A power supply board on a drone's deck needs a lid against spray and fingers, with its nine plugs still accessible from above. Datum: the board's centre and top face, in mm.

- Board 124 × 62 × 1.6, top 9.1 above the deck. M3 standoffs under it at (±57, ±26); the same screws may hold the cover.
- Water on the deck must be able to run out.
- The drone's canopy keeps rain off from above; spray comes in under its rim.
- Plugs, as x, y and room in x × y: −45, 25, 12 × 10; −33, 25, 9 × 10; −21, 25, 11 × 8; −6, 25, 14 × 8; 12, 25, 17 × 8; 28, 25, 10 × 10; 43, 25, 15 × 10; 56, 11, 10 × 18; 56, −10, 8 × 20.
- Vibration from rotors and an engine.
- 30 a year.

Seven openings and four screw wells in a thin shell suit powder printing, which needs no tool for 30 a year. The material is PA12 with 1.5 mm walls, printed roof down.

The cover drops over the board with 0.5 mm of play all round and 11.5 mm of height inside. Its skirt reaches 6.6 mm below the board's top and so ends 2.5 mm above the deck. Spray is turned away at the board's edge, and water below can drain.

At each corner a well 9.4 mm across comes down to the board. The screw's head sits on a 2 mm floor at its bottom, so one short M3 screw clamps cover and board to the standoff, and the roof isn't bent. PA12 creeps under the head and the screw loses some of its grip, so thread locker in the standoff keeps vibration from turning it out.

The openings leave 0.3 mm round the plugs on every side. With a separate opening for each plug, the web between the first two would be only 0.9 mm wide, and the openings at (43, 25) and (56, 11) would just touch at a corner. Both would be weak spots of the roof. So the first two plugs share one opening of 23.1 × 10.6 mm, centred at (−39.75, 25); the 1.5 mm between them is too narrow for a finger. A 2 mm hole through the roof at (50.75, 20) joins the other two openings and takes away the thin tips where they meet. The narrowest web left in the roof is 1.4 mm.

The part in FreeCAD (millimetres):

```python
"""Supply cover."""

import FreeCAD as App
import Part
from FreeCAD import Vector

CLEAR = {3: 3.4, 4: 4.5, 5: 5.5, 6: 6.6}  # clearance holes, ISO 273 medium


def four(x, y, about=(0, 0)):
    """The corners of a rectangle, from its half sizes."""
    return [(about[0] + a * x, about[1] + b * y) for a, b in ((1, 1), (-1, 1), (-1, -1), (1, -1))]


ARM_Z = 725
CLAMP_H = 26
DECK_T = 2.5
UPPER_DECK_Z = ARM_Z + CLAMP_H
DECK_TOP = UPPER_DECK_Z + DECK_T
BOARD_Z = UPPER_DECK_Z + 10
SUPPLY_SIZE = (124, 62)
SUPPLY_T = 1.6
SUPPLY_HOLES = four(57, 26)
SUPPLY_PLUGS = {"inlet": (-45, 25, 12, 10), "second inlet": (-33, 25, 9, 10), "pump": (-21, 25, 11, 8), "ignition": (-6, 25, 14, 8), "servo": (12, 25, 17, 8),
                "stop switch": (28, 25, 10, 10), "radios": (43, 25, 15, 10), "controller": (56, 11, 10, 18), "backup": (56, -10, 8, 20)}
COVER_WALL, COVER_GAP, COVER_DRAIN, COVER_FLOOR = 1.5, 0.5, 2.5, 2
SUPPLY_COVER_H = 11.5
INLETS_ROOM = (-39.75, 25, 22.5, 10)  # both inlets share an opening, as the web between two would be only 0.9 wide
JOIN_AT, JOIN_D = (50.75, 20), 2  # joins the openings for radios and controller, which would meet in thin tips


def holes(d, points, z=0.0, depth=None):
    """Holes at (x, y), upwards from z; right through unless a depth is given."""
    bottom = z if depth else z - 1000
    return [Part.makeCylinder(d / 2, depth or 2000, Vector(x, y, bottom)) for x, y in points]


def panel(length, width, radius, thickness, at=(0, 0), z=0.0):
    """A plate with rounded corners, centred on at, upwards from z."""
    box = Part.makeBox(length, width, thickness, Vector(at[0] - length / 2, at[1] - width / 2, z))
    corners = [e for e in box.Edges if abs(e.CenterOfMass.z - (z + thickness / 2)) < 1e-4]
    return box.makeFillet(radius, corners)


def cover_room(size, thickness, height, grown=0.0):
    """The room under a board's cover, or so much more; z = 0 is the board's top, and the skirt ends just over the deck."""
    skirt = BOARD_Z + thickness - DECK_TOP - COVER_DRAIN
    return panel(size[0] + 2 * (COVER_GAP + grown), size[1] + 2 * (COVER_GAP + grown), 3 + grown, skirt + height + grown, z=-skirt)


def cover_openings(cover, points, height, plugs):
    """Wells for the board's screws, and an opening for each plug."""
    wells = [Part.makeCylinder(9.4 / 2, height + COVER_WALL, Vector(x, y, 0)) for x, y in points]
    cover = cover.multiFuse(wells).removeSplitter()
    for hole in holes(6.6, points, COVER_FLOOR, height) + holes(CLEAR[3], points):
        cover = cover.cut(hole)
    for x, y, long, wide in plugs:
        cover = cover.cut(panel(long + 0.6, wide + 0.6, 0.5, COVER_WALL + 1, (x, y), height - 1))
    return cover


def make_supply_cover():
    cover = cover_room(SUPPLY_SIZE, SUPPLY_T, SUPPLY_COVER_H, COVER_WALL)
    cover = cover.cut(cover_room(SUPPLY_SIZE, SUPPLY_T, SUPPLY_COVER_H))
    cover = cover_openings(cover, SUPPLY_HOLES, SUPPLY_COVER_H, [INLETS_ROOM, *list(SUPPLY_PLUGS.values())[2:]])
    return cover.cut(holes(JOIN_D, [JOIN_AT])[0]).removeSplitter()


result = make_supply_cover()
Part.show(result)
```
